- Connects a robot's forearm-roll reducer to the wrist fork and supports a drive tube that passes through.
- Datum: reducer output face, plus toward the wrist.
- Output: disc of Ø115 standing 6 mm out of its case, twelve M6 threads on Ø76, and O-rings of 56 and 90 mm bore in its face.
- Fixed housing round it: Ø143 bore, Ø150 outside, rim at +3. A 5 mm hole in its outside, at the bottom and at -36, takes the other end of the gauge that sets the axis's zero.
- Fork: Ø150 face at +35 with a Ø90 locating bore, 4.5 deep, and an Ø84 opening behind. Eight M6 screws on Ø136 stand 12° and 32° to each side of top and bottom; a 6 mm dowel is at the top.
- Tube, Ø18: bearing 17 × 30 × 7 at +53 to +60, seal 18 × 28 × 7 at +45 to +52. The fork side holds grease.
- Loads: 150 N m peak torque, 150 N m static tilting. Keep dust out of the housing.
- Quantity: 200 a year.

Nearly every interface is round and on one axis, so the hub is turned from 6061-T6 bar. Light metal suits a part that the arm carries.

- **Reducer side:** a Ø115 recess fits over the output disc and centres on it. The skirt round it, Ø142, runs in the housing with 0.5 mm all round. With another 0.5 mm gap at the rim, this makes a labyrinth without rubbing.
- **Output screws:** deep counterbores leave 15 mm under the heads, so M6 × 25 screws get 10 mm of thread.
- **Fork side:** a Ø90 pilot, 4 high, centres the fork. An O-ring groove lies between pilot and screw circle. The tight dowel hole keeps the pin here.
- **Nose:** Ø42, reaching to +60 through the fork's opening. It holds bearing and seal in stepped bores. The bearing seat is 0.02 mm tight, so that the aluminium still grips when warm.
- **Gauge hole:** a 5 mm reamed hole in the rim serves for setting the axis's zero.

The model, in CadQuery:

```python
"""A4 hub. From the A4 output to the fork; its nose bears, locates and seals the middle tube."""

import math
import cadquery as cq

FOREARM_LENGTH = 695
LEAD = 0.5
PLAY = 0.04
WARM_TIGHT = {22: 0.015, 30: 0.02, 37: 0.02}
FLOAT = 1
GAUGE_D, GAUGE_L = 5, 6  # a pair of reamed holes across each axis takes the gauge that sets its zero
DOWEL_D, DOWEL_L, DOWEL_FIT = 6, 16, 0.02  # ISO 2338; reamed so much under on one side and over on the other
PITCH = {3: 0.5, 4: 0.7, 5: 0.8, 6: 1, 8: 1.25, 10: 1.5, 12: 1.75}
TAP_DRILL = {3: 2.5, 4: 3.3, 5: 4.2, 6: 5, 8: 6.8, 10: 8.5, 12: 10.2}
CLEARANCE = {3: 3.4, 4: 4.5, 5: 5.5, 6: 6.6, 8: 9, 10: 11, 12: 13.5}
COUNTERBORE = {4: 8, 5: 10, 6: 11, 8: 15, 10: 18, 12: 20}
WAVE4 = dict(out_d=115, flange_z=(16, 31), out_pcd=76, out_count=12, out_screw=6)
WAVE_DISC = 15
WAVE_NOSE = 6
B6903 = (17, 30, 7, 21.2)
TUBE_SEAL = (18, 28, 7)
CORD_GROOVE = (3.4, 2)
MITRE = dict(back=30, boss=1)
FOREARM_FRONT = 348
A4_HOUSING_L = 44
A4_WEB = 10
A4_SKIRT = 142
A5_APEX = -215
FORK_REAR = -271
FORK_FLANGE_D = 150
FORK_PILOT, FORK_PILOT_H = 90, 4
FORK_CORD = 100  # the O-ring between hub and fork
RING_PCD, RING_ANGLES, RING_SCREW = 136, (12, 32), 6
A4_FACE_X = FOREARM_FRONT + A4_WEB + WAVE4["flange_z"][1]
GEAR_BEARING = MITRE["back"] + MITRE["boss"]  # from a mitre gear's apex to the bearing behind it


def turned(plane, origin, *corners):
    """A solid turned about the plane's y through (radius, y)."""
    return cq.Workplane(plane, origin=origin).polyline(corners).close().revolve(360, (0, 0), (0, 1))


def tapped(x, y, z, size, depth):
    """Blind threads; the tap drill goes three pitches deeper."""
    core = TAP_DRILL[size]
    floor = -(depth + 3 * PITCH[size])
    return turned("XZ", (x, y, z), (0, 0), (size / 2, 0), (size / 2, -depth), (core / 2, -depth), (core / 2, floor), (0, floor - 0.3 * core))


def dowel_hole(x, y, z):
    """Reamed blind, with the drill a little deeper."""
    d, depth, core = DOWEL_D - DOWEL_FIT, DOWEL_L / 2 + 0.5, DOWEL_D - 0.2
    return turned("XZ", (x, y, z), (0, 0), (d / 2 + 0.4, 0), (d / 2, -0.4), (d / 2, -depth), (core / 2, -depth),
                  (core / 2, -depth - 1), (0, -depth - 1 - 0.3 * core))


def gauge_hole(x, y, z, depth=GAUGE_L):
    """Reamed blind along +y, with the drill a little deeper."""
    core = GAUGE_D - 0.2
    return turned("XY", (x, y, z), (0, -1), (GAUGE_D / 2, -1), (GAUGE_D / 2, depth), (core / 2, depth),
                  (core / 2, depth + LEAD), (0, depth + LEAD + 0.3 * core))


def warm_seat(bearing):
    """The bore in aluminium that grips a bearing's outer ring."""
    return bearing[1] - WARM_TIGHT[bearing[1]]


RING_SPOTS = [math.radians(90 * half + side * angle) for half in (1, -1) for side in (1, -1) for angle in RING_ANGLES]
TUBE_GEAR_X = FOREARM_LENGTH + A5_APEX - GEAR_BEARING
TUBE_SEAL_X = TUBE_GEAR_X - B6903[2] - FLOAT - TUBE_SEAL[2]

back, face = FOREARM_FRONT + A4_HOUSING_L + 0.5 - A4_FACE_X, FOREARM_LENGTH + FORK_REAR - A4_FACE_X
pilot, end, skirt = face + FORK_PILOT_H, TUBE_GEAR_X - A4_FACE_X, 1 - WAVE_NOSE
floor = TUBE_SEAL_X - A4_FACE_X

# radii of the turned section
nose, way, seat, seal = (B6903[1] + 12) / 2, (TUBE_SEAL[1] - 3) / 2, warm_seat(B6903) / 2, TUBE_SEAL[1] / 2
output, rim, flange, spigot = WAVE4["out_d"] / 2, A4_SKIRT / 2, FORK_FLANGE_D / 2, (FORK_PILOT - PLAY) / 2

hub = turned(
    "XZ", (0, 0, 0),
    (way, LEAD), (way + LEAD, 0),
    (output, 0),
    (output, skirt + LEAD), (output + LEAD, skirt),
    (rim - 1, skirt), (rim, skirt + 1),
    (rim, back),
    (flange - LEAD, back), (flange, back + LEAD),
    (flange, face - LEAD), (flange - LEAD, face),
    (spigot, face),
    (spigot, pilot - LEAD), (spigot - LEAD, pilot),
    (nose, pilot),
    (nose, end - LEAD), (nose - LEAD, end),
    (seat + LEAD, end), (seat, end - LEAD),
    (seat, end - B6903[2]),
    (seal + 0.3, end - B6903[2]), (seal, end - B6903[2] - 0.3),
    (seal, floor),
    (way + LEAD, floor), (way, floor - LEAD),
)

# the groove in the face for the O-ring
width, depth = CORD_GROOVE
inner = (FORK_CORD - 1) / 2
hub = hub.cut(cq.Workplane("XY", origin=(0, 0, face - depth)).circle(inner + width).circle(inner).extrude(depth))

# screws to the A4 output
screws = cq.Workplane("XY").polarArray(WAVE4["out_pcd"] / 2, 0, 360, WAVE4["out_count"]).circle(CLEARANCE[WAVE4["out_screw"]] / 2).extrude(pilot)
heads = (
    cq.Workplane("XY", origin=(0, 0, WAVE_DISC))
    .polarArray(WAVE4["out_pcd"] / 2, 0, 360, WAVE4["out_count"])
    .circle(COUNTERBORE[WAVE4["out_screw"]] / 2)
    .extrude(pilot - WAVE_DISC)
)
hub = hub.cut(screws).cut(heads)

for angle in RING_SPOTS:
    hub = hub.cut(tapped(RING_PCD / 2 * math.cos(angle), RING_PCD / 2 * math.sin(angle), face, RING_SCREW, 13))
hub = hub.cut(dowel_hole(0, RING_PCD / 2, face))
hub = hub.cut(gauge_hole(0, -FORK_FLANGE_D / 2, 10))

result = hub
```
